- Chamber in which a buoy's pump washes sea water past three measuring probes. They must stay wet between samples.
- Datum: the cell's axis, at its underside.
- It stands on a drip tray and shelf, 4 mm thick together. M5 screws come up through them at (0, ±29) mm, and no tray water may pass these holes.
- A lid closes the top, with a 45.8 mm spigot 10 mm deep and M4 screws at radius 29 mm, at 0°, 120° and 240°.
- The probes hang from the lid, 10 mm thick, on a 13 mm radius. Their tips reach 53 mm below the cell's rim.
- The pump's tube arrives at 180°, 26.8 mm up. The pump's rollers pinch it shut, also at rest, so no water runs back. The outlet hose leaves near −60°.
- Both hose fittings are G1/8 with 7 mm of thread and a face seal under a 16 mm hexagon.
- Up to 1 bar. 20 a year.

Sea water and fine threads suggest acetal: it doesn't corrode and cuts cleanly. The body is turned from 70 mm bar, 75 mm high, and bored to 46 mm for the lid's spigot. A short taper at the mouth leads its seal in.

The wall is 12 mm, so a 4 mm screw at radius 29 has 4 mm of acetal on each side, and a little less at the taper. The foot screws also run up into the wall, where their holes can be 17 mm deep although the floor is only 14 mm thick. Countersinks round them hold O-rings against the tray.

The probes end 8 mm above the floor. Water enters beside their tips and leaves at 54 mm, so the cell stays full up to the outlet when the pump stops. The outlet lies midway between two lid screws.

A face seal needs a flat. Each port has a 20 mm spot face, 2 mm deep, wider than the hexagon's 18.5 mm corners. It leaves 10 mm of wall for 7 mm of thread.

CAD program (CadQuery, mm):

```python
"""Flow cell."""

import math
import cadquery as cq

G1_8 = 9.73
SCREW_SEAL_SINK = 9.2
PUMP_Z = 55
TRACK_R = 33
TUBE_D = 9.6
CELL_D = 70
CELL_H = 75
CELL_BORE, CELL_FLOOR, CELL_SCREW_R, CELL_OUT_Z, CELL_OUT_ANGLE, SPOT_D, SPOT_DEPTH, CELL_TAP_L = 46, 14, 29, 54, -60, 20, 2, 13
CAP_TAP_L = 11
FOOT_TAP_L = 14
TUBE_R = TRACK_R - TUBE_D / 2
CELL_IN_Z = PUMP_Z - TUBE_R
SPOT_R = CELL_D / 2 - SPOT_DEPTH


def polar(radius, angle):
    return radius * math.cos(math.radians(angle)), radius * math.sin(math.radians(angle))


CELL_FEET = [polar(CELL_SCREW_R, angle) for angle in (90, 270)]
CELL_WAYS = ((180, CELL_IN_Z), (CELL_OUT_ANGLE, CELL_OUT_Z))
CELL_PORTS = [((*polar(SPOT_R, angle), z), (*polar(1, angle), 0), G1_8, 8.8, 16) for angle, z in CELL_WAYS]  # each on a spot face (ISO 1179)
CAP_SCREWS = [polar(CELL_SCREW_R, angle) for angle in (0, 120, 240)]

cell = (
    cq.Workplane("XZ")
    .polyline([(0, 0), (CELL_D / 2, 0), (CELL_D / 2, CELL_H), (CELL_BORE / 2 + 0.7, CELL_H), (CELL_BORE / 2, CELL_H - 2), (CELL_BORE / 2, CELL_FLOOR), (0, CELL_FLOOR)])
    .close()
    .revolve(360, (0, 0, 0), (0, 1, 0))
)
cell = (
    cell.faces(">Z").workplane(origin=(0, 0, CELL_H))
    .pushPoints(CAP_SCREWS).hole(4, CAP_TAP_L)
    .faces(">Z").workplane(origin=(0, 0, CELL_H))
    .pushPoints(CAP_SCREWS).hole(3.3, CAP_TAP_L + 3)
)
cell = (
    cell.faces("<Z").workplane(origin=(0, 0, 0))
    .pushPoints(CELL_FEET).cskHole(5, SCREW_SEAL_SINK, 90, FOOT_TAP_L)
    .faces("<Z").workplane(origin=(0, 0, 0))
    .pushPoints(CELL_FEET).hole(4.2, FOOT_TAP_L + 3)
)
for mouth, way, thread, drill, deep in CELL_PORTS:
    port = cq.Workplane(cq.Plane(origin=mouth, xDir=(0, 0, 1), normal=way))
    cell = (
        cell.cut(port.circle(SPOT_D / 2).extrude(2 * SPOT_DEPTH))
        .cut(port.circle(thread / 2).extrude(-CELL_TAP_L))
        .cut(port.circle(drill / 2).extrude(-deep))
    )

result = cell
```
